A removable tubular handle needs a root that passes its rocking motion to a hoist's crankshaft. The shaft offers a 24.96 mm seat, 36 mm long, with three half-round grooves of 3 mm radius for driven 6.1 mm round keys, 12.1 mm off the axis, 120° apart and 18 mm deep from its end, and a ring groove 9 mm inboard of the seat's middle for a retaining screw. Square to the shaft, the handle's 29.1 mm bore slides on until its 42 mm flange, 4.76 mm thick, seats 31.5 mm from the shaft's axis, where a stud with a 5 mm shank, 24.3 mm to one side, hooks over the flange; the hand can apply 740 N at 1,135 mm before the keys shear, six spare keys of 6.1 × 18 mm must travel inside, behind a rubber cap whose plug enters 7 mm, and 3,000 are made a year for outdoor use.

Hub, shoulder and stub flow into one another and carry up to 840 N m, so this is a drop forging in 42CrMo4, quenched, tempered and zinc plated.

The hub is 36 mm long and 47 mm across at the parting, with its bore ground to 25 mm so that it slides on by hand. The three key holes run right through, so sheared halves can be pushed out. A tapped M6 hole under the hub takes the retaining screw.

The stub is turned to 28.5 mm and ends 160 mm from the axis. At its root, 740 N × 1,103 mm / 2,273 mm³ gives about 360 MPa, so the root has a 2.5 mm radius and stays solid.

The spare keys lie in two tiers of three in a 13.5 mm hole drilled from the tip. It stops about 80 mm short of the shoulder, where the bending is lower. A lug beside the shoulder holds the stud.

CAD program (FreeCAD, mm):

```python
"""Forward lever."""

import FreeCAD as App
import Part
from FreeCAD import Vector
from math import acos, atan2, copysign, cos, degrees, hypot, pi, radians, sin, sqrt, tan


def lean(length, angle):
    """The (x, y) place at this length from the origin, at an angle from +y toward +x."""
    return (length * sin(radians(angle)), length * cos(radians(angle)))


HUB_HALF, HUB_R, HUB_BORE, HUB_SEAT = 18, 23.5, 25, 24.96  # it slides on and off by hand
SET_D = 6
SET_AT = -9
SHEAR_HOLE = 6
SHEAR_LENGTH = 18
SHEAR_PINS = [lean(sqrt(HUB_SEAT ** 2 - SHEAR_HOLE ** 2) / 2, a) for a in (0, 120, 240)]
SHOULDER, STUB_D, STUB_ROOT, STUB_END, STUB_CHAMFER = 31.5, 28.5, 2.5, 160, 3
STORE_D = 13.5
STORE_DEPTH = 2 * SHEAR_LENGTH + 7.5
FLANGE_D = 42
STUD_D = 5
STUD_DEPTH = 9.5
STUD_AT = (FLANGE_D + STUD_D) / 2 + 0.8


def outline(corners):
    """The outline of a belt laid round the corners' circles.

    Each item is a straight's two corners, its normal, and the turn at its end.
    """
    spans = list(zip(corners, corners[1:] + corners[:1]))
    normals = [
        atan2(yb - ya, xb - xa) - acos((ra - rb) / hypot(xb - xa, yb - ya))
        for (xa, ya, ra), (xb, yb, rb) in spans
    ]
    return [
        (a, b, normal, (following - normal) % copysign(2 * pi, b[2]))
        for (a, b), normal, following in zip(spans, normals, normals[1:] + normals[:1])
    ]


def drafted(belt, half, radius, draft):
    """A forged or cast form, drafted both ways from z = 0."""
    slope = tan(radians(draft))

    def touch(corner, normal, z):
        x, y, r = corner
        r -= z * slope
        return Vector(x + r * cos(normal), y + r * sin(normal), z)

    # The sides: flats, and cones round the corners
    faces = []
    for a, b, normal, turn in belt:
        a0, a1 = touch(a, normal, 0), touch(a, normal, half)
        b0, b1 = touch(b, normal, 0), touch(b, normal, half)
        faces.append(Part.Face(Part.makePolygon([a0, b0, b1, a1, a0])))
        x, y, r = b
        faces.append(Part.makeLine(b0, b1).revolve(Vector(x, y, 0), Vector(0, 0, copysign(1, r)), degrees(abs(turn))))

    # The two ends
    for z in (0, half):
        edges = []
        for a, b, normal, turn in belt:
            start, middle, end = (touch(b, normal + t * turn, z) for t in (0, 0.5, 1))
            edges.append(Part.makeLine(touch(a, normal, z), start))
            edges.append(Part.Arc(start, middle, end).toShape())
        faces.append(Part.Face(Part.Wire(edges)))

    solid = Part.makeSolid(Part.Shell(faces))
    rim = [e for e in solid.Edges if all(v.Z > half / 2 for v in e.Vertexes)]
    solid = solid.makeFillet(radius, rim)
    return solid.fuse(solid.mirror(Vector(0, 0, 0), Vector(0, 0, 1)))


def turned(profile):
    """A round piece along y from its (radius, y) profile."""
    points = [Vector(x, y, 0) for x, y in profile]
    face = Part.Face(Part.makePolygon(points + points[:1]))
    return face.revolve(Vector(0, 0, 0), Vector(0, 1, 0), 360)


def drilled(d, depth):
    """A blind hole down from y = 0, with the drill's point."""
    return turned([(0, 5), (0, -depth - 0.3 * d), (d / 2, -depth), (d / 2, 5)])


def lever_forging():
    """With stock on the hub's faces, the shoulder and the stub."""
    top, rough = SHOULDER + 2.5, STUB_D / 2 + 1.5
    neck = [(37.5, 24, -18.5), (14, top - 5, 5)]
    hub = drafted(outline([(0, 0, HUB_R), *neck, *((-x, y, r) for x, y, r in neck[::-1])]), HUB_HALF + 1, 2.5, draft=5)
    lug = drafted(outline([(-8, 4, 10), (0, top - 5.5, 5), (-26, top - 5.5, 5), (-26, 20, 5)]), 15.5, 2.5, draft=5)
    stub = turned([(0, 20), (rough + 1.5, 20), (rough + 1.5, top), (rough, top + 4), (rough, STUB_END - 2), (rough - 3, STUB_END + 1), (0, STUB_END + 4)])
    return hub.fuse(lug).fuse(stub)


forging, store, stud, r = lever_forging(), drilled(STORE_D, STORE_DEPTH), drilled(STUD_D, STUD_DEPTH), STUB_D / 2

root_start = Vector(r + STUB_ROOT, SHOULDER, 0)
root_middle = Vector(r + STUB_ROOT * (1 - sqrt(0.5)), SHOULDER + STUB_ROOT * (1 - sqrt(0.5)), 0)
root_end = Vector(r, SHOULDER + STUB_ROOT, 0)
before_root = Part.makePolygon([Vector(0, -30, 0), Vector(50, -30, 0), Vector(50, SHOULDER, 0), root_start])
after_root = Part.makePolygon([
    root_end,
    Vector(r, STUB_END - STUB_CHAMFER, 0),
    Vector(r - STUB_CHAMFER, STUB_END, 0),
    Vector(0, STUB_END, 0),
    Vector(0, -30, 0),
])
root = Part.Arc(root_start, root_middle, root_end).toShape()
machined = Part.Face(Part.Wire(before_root.Edges + [root] + after_root.Edges)).revolve(Vector(0, 0, 0), Vector(0, 1, 0), 360)

bore = Part.makeCylinder(HUB_BORE / 2, 2 * HUB_HALF, Vector(0, 0, -HUB_HALF))
shear_holes = [Part.makeCylinder(SHEAR_HOLE / 2, 2 * HUB_HALF, Vector(x, y, -HUB_HALF)) for x, y in SHEAR_PINS]
set_hole = Part.makeCylinder(SET_D / 2, HUB_R, Vector(0, 0, SET_AT), Vector(0, -1, 0))

result = forging.common(machined)
result = result.common(Part.makeBox(100, 2 * STUB_END + 10, 2 * HUB_HALF, Vector(-50, -STUB_END - 5, -HUB_HALF)))
for hole in [
    bore,
    *shear_holes,
    set_hole,
    store.translated(Vector(0, STUB_END, 0)),
    stud.translated(Vector(-STUD_AT, SHOULDER, 0)),
]:
    result = result.cut(hole)
result = result.removeSplitter()
Part.show(result)
```
